A table-top robot arm needs a stand between its foot and the bench. Heights are from the bench, angles about the vertical axis.

- The robot's foot is flat and 149 mm across. It must stand at least 90 mm up.
- Four M8 bolts come down through the foot on a 132 mm circle, at 45°, 135°, 225° and 315°, and reach 14 mm into the stand.
- Two 8 mm dowels on the same circle, at 90° and 270°, sit 10.5 mm deep.
- The bench has holes for four M10 bolts from below, on a 388 mm circle, at 45° and every 90° from there.
- Arm and load weigh 24 kg. A hard stop tips or twists the stand with up to 235 N m, in any direction.
- The stand stays within a 460 mm circle and is light enough for one person to carry.
- 3,000 a year, used indoors.

A solid block of this size would weigh 38 kg in aluminium, so I make a hollow pan, open below. At 3,000 a year a gravity die pays, and A356 casts well in it.

The stand is 416 mm across and 105 high. The skirt is 6 mm thick at the rim and grows to about 7.7 under the 9 mm top, because the inside has 2° of draft and the outside 1°. The core therefore leaves downward.

Tipping across a diagonal pulls one M8 bolt with up to 235 / 0.132 = 1.8 kN. A ring 17 mm thick under the bolt circle gives their 14 mm of thread, and takes the dowels. Eight ribs, 40 mm deep from the top face, carry the load from that ring to the skirt. They stand between the bolts.

Four columns inside the skirt run down to the bench and take M10 threads 20 mm deep. On the wide circle a bolt sees only about 0.6 kN.

The model, in CadQuery:

```python
"""Riser."""

import math
import cadquery as cq

PITCH = {2: 0.4, 2.5: 0.45, 3: 0.5, 4: 0.7, 5: 0.8, 6: 1, 8: 1.25, 10: 1.5}
TAP_DRILL = {2: 1.6, 2.5: 2.05, 3: 2.5, 4: 3.3, 6: 5, 8: 6.8, 10: 8.5}
RISER_D, RISER_H = 416, 105
RISER_DRAFT = 1
RISER_WALL, RISER_TOP, RISER_RIB, RISER_RIB_H, RISER_RING, RISER_FEET_R, RISER_FOOT_W, POCKET_DRAFT = 6, 9, 5.5, 40, 17, 194, 19, 2
BASE_PCD = 132
BASE_DOWEL = 8
GRIP_FIT = 0.02


def polar(r, angle):
    return r * math.cos(math.radians(angle)), r * math.sin(math.radians(angle))


def circle_of(d, angles):
    return [polar(d / 2, a) for a in angles]


def evenly(count, start=0):
    return [start + 360 * k / count for k in range(count)]


def turned(outline, rounds=()):
    """The half section revolved about z; rounds lists (corner, radius)."""
    half = cq.Sketch().polygon([*outline, outline[0]])
    for corner, radius in rounds:
        nearest = cq.selectors.NearestToPointSelector((*outline[corner], 0))
        half = half.reset().vertices(nearest).fillet(radius)
    return cq.Workplane("XZ").placeSketch(half.reset()).revolve(360, (0, 0, 0), (0, 1, 0))


def drilled_for(d, depth):
    return depth + 2 * PITCH[d]


def underside(z=0):
    """Holes placed here run up from z."""
    return cq.Plane(origin=(0, 0, z), xDir=(1, 0, 0), normal=(0, 0, -1))


def rib(inner_r, outer_r, width, height, draft):
    """A drafted rib along x with a round nose, hanging from the top of the riser."""
    root = width + 2 * height * math.tan(math.radians(draft))
    return (
        cq.Workplane(underside(RISER_H))
        .center((inner_r + outer_r) / 2, 0)
        .slot2D(outer_r - inner_r + root, root)
        .extrude(height, taper=draft)
    )


BASE_BOLTS, BASE_DOWELS = circle_of(BASE_PCD, evenly(4, 45)), circle_of(BASE_PCD, evenly(2, 90))
RISER_FEET = circle_of(2 * RISER_FEET_R, evenly(4, 45))


def riser_drum():
    r, lean = RISER_D / 2, math.tan(math.radians(RISER_DRAFT))
    return turned([(0, RISER_H), (0, 0), (r, 0), (r - lean * RISER_H, RISER_H)])


def riser_room():
    """Hollow from below, with eight ribs, a ring under the robot's bolts and four feet"""
    r, under, ring, bolts, lean = RISER_D / 2, RISER_H - RISER_TOP, RISER_H - RISER_RING, BASE_PCD / 2, math.tan(math.radians(POCKET_DRAFT))
    inner = r - RISER_WALL - lean * under
    room = turned(
        [(0, under), (bolts - 11, under), (bolts - 8, ring), (bolts + 8, ring), (bolts + 11, under), (inner, under), (inner + lean * under, 0), (0, 0)],
        [(1, 3), (4, 3), (5, 6)],
    )
    for start, height, width, angles in (
        (bolts, RISER_RIB_H, RISER_RIB, evenly(8, 22.5)),
        (RISER_FEET_R, RISER_H, RISER_FOOT_W, evenly(4, 45)),
    ):
        web = rib(start, r, width, height, POCKET_DRAFT)
        for a in angles:
            room = room.cut(web.rotate((0, 0, 0), (0, 0, 1), a))
    return (
        room.edges()
        .filter(lambda e: e.geomType() == "LINE" and abs(e.Center().z - under) < 0.01 and e.Length() > 50)
        .fillet(2)  # roots of the ribs
    )


def riser_casting():
    return riser_drum().cut(riser_room())


def make_riser():
    return (
        riser_casting()
        .copyWorkplane(cq.Workplane("XY", origin=(0, 0, RISER_H)))
        .pushPoints(BASE_BOLTS)
        .hole(8, RISER_RING)
        .pushPoints(BASE_DOWELS)
        .hole(BASE_DOWEL - GRIP_FIT, RISER_RING)
        .copyWorkplane(cq.Workplane(underside()))
        .pushPoints(RISER_FEET)
        .hole(10, 20)  # bolted through the table
        .pushPoints(RISER_FEET)
        .hole(TAP_DRILL[10], drilled_for(10, 20))
    )


result = make_riser()
```
